- Closes the rod end of a grapple's hydraulic cylinder, guides the rod and keeps oil in and dirt out.
- Datum: the barrel's open end.
- Barrel: 120 mm bore, 146.05 mm outside.
- Rod: 70 mm, hard-chromed, in one piece with its eye. The piston is screwed onto its inner end by a 90 mm hexagon, to 2500 N m, and held by an M8 locking screw under its wear ring.
- An oil port, 12 mm across, enters the barrel 47 mm inside the datum and must stay open.
- The piston comes to 57 mm inside the datum. The rod's eye allows 13 mm outside it.
- Load: 261 kN outward at 350 bar; up to 396 kN if the oil is shut in. The rod also leans on its guide.
- Must come out for new seals, with hand tools.
- Mud and stone dust; -20 to +40 °C. Yearly need: 150.

Rod guide, barrel pilot and thread must share one axis, or the seals wear on one side. So the gland is turned from C45 in one chucking, all but its outer face.

It screws into the barrel by an M126 x 2 thread, with low-strength threadlocker so that it can't work loose. About 16 mm is engaged, which gives some 126 MPa of shear at 396 kN. A 119.9 mm pilot ahead of the thread centres it and carries an O-ring groove with room for a back-up ring.

The inner 14 mm is reduced to 108 mm. That leaves a 6 mm ring of space in front of the port, so oil passes although the gland reaches beyond it.

Inside, the bore is 70.4 mm and never touches the rod. Two guide rings, 36 mm apart between centres, carry the side load, with the rod seal between them and a wiper at the mouth. A 12 mm flange rests on the barrel's end. Four 8.2 mm holes in its face take a pin spanner. The gland comes out with the rod, and slides off its inner end once the piston's locking screw is out and the piston is unscrewed. With a 90 mm socket on a hand torque multiplier for the piston, seals can be changed in the yard.

The model, in build123d:

```python
"""Gland. +z points out of the barrel, whose open end is at z = 429."""

import math
from build123d import *

LEAD_IN = 1  # chamfer of the pilot's edge
PLAY = 0.1  # of the pilot in the barrel's bore, on the diameter
BORE, ROD_D, BARREL_D = 120, 70, 146.05
BARREL_TO = 429
GLAND_THREAD, GLAND_NOSE_D, GLAND_FROM, GLAND_PILOT, GLAND_THREAD_FROM, GLAND_TO = (126, 2), 108, 375, 389, 409, 441
GLAND_RING_GROOVE, ROD_SEAL_GROOVE, WIPER_GROOVE = (114.4, 393, 398.8), (85, 398, 409), (78, 433, 438)
GUIDE_W, GUIDE_T = 15, 1.5  # guide rings, of phenolic fabric strip
GUIDE_GROOVES = [(ROD_D + 2 * GUIDE_T, z, z + GUIDE_W) for z in (379, 415)]
SPANNER_HOLES, SPANNER_D, SPANNER_DEEP = (56, 4, 0), 8.2, 9


def turn(point, angle):
    c, s = math.cos(math.radians(angle)), math.sin(math.radians(angle))
    return point[0] * c - point[1] * s, point[0] * s + point[1] * c


def bolt_circle(radius, count, first):
    return [turn((radius, 0), first + 360 * k / count) for k in range(count)]


def lathe_section(*points):
    """Half the section of a round piece, from (diameter, z) points."""
    return Face(Wire.make_polygon([(d / 2, 0, z) for d, z in points]))


def ring_section(bore, outside, z0, z1):
    return lathe_section((bore, z0), (outside, z0), (outside, z1), (bore, z1))


def groove(sizes, inside):
    d, z0, z1 = sizes
    return ring_section(0, d, z0, z1) if inside else ring_section(d, 2 * BARREL_D, z0, z1)


GLAND_BORE = ROD_D + 0.4
GLAND_PROFILE = [(GLAND_NOSE_D, GLAND_FROM), (GLAND_NOSE_D, GLAND_PILOT), (BORE - PLAY - 2 * LEAD_IN, GLAND_PILOT), (BORE - PLAY, GLAND_PILOT + LEAD_IN), (BORE - PLAY, GLAND_THREAD_FROM),
                 (GLAND_THREAD[0] - 3, GLAND_THREAD_FROM), (GLAND_THREAD[0], GLAND_THREAD_FROM + 1.5), (GLAND_THREAD[0], BARREL_TO), (BARREL_D - 1, BARREL_TO), (BARREL_D - 1, GLAND_TO - 2), (BARREL_D - 5, GLAND_TO)]
GLAND_RELIEF = (GLAND_THREAD[0] - 3, BARREL_TO - 4, BARREL_TO)

with BuildPart() as gland:
    revolve(lathe_section((GLAND_BORE, GLAND_FROM), *GLAND_PROFILE, (GLAND_BORE, GLAND_TO)))
    for sizes in (GLAND_RING_GROOVE, GLAND_RELIEF):
        revolve(groove(sizes, False), mode=Mode.SUBTRACT)
    for sizes in (*GUIDE_GROOVES, ROD_SEAL_GROOVE, WIPER_GROOVE):
        revolve(groove(sizes, True), mode=Mode.SUBTRACT)
    with Locations(*[(x, y, GLAND_TO) for x, y in bolt_circle(*SPANNER_HOLES)]):
        Hole(SPANNER_D / 2, SPANNER_DEEP)

result = gland.part
```
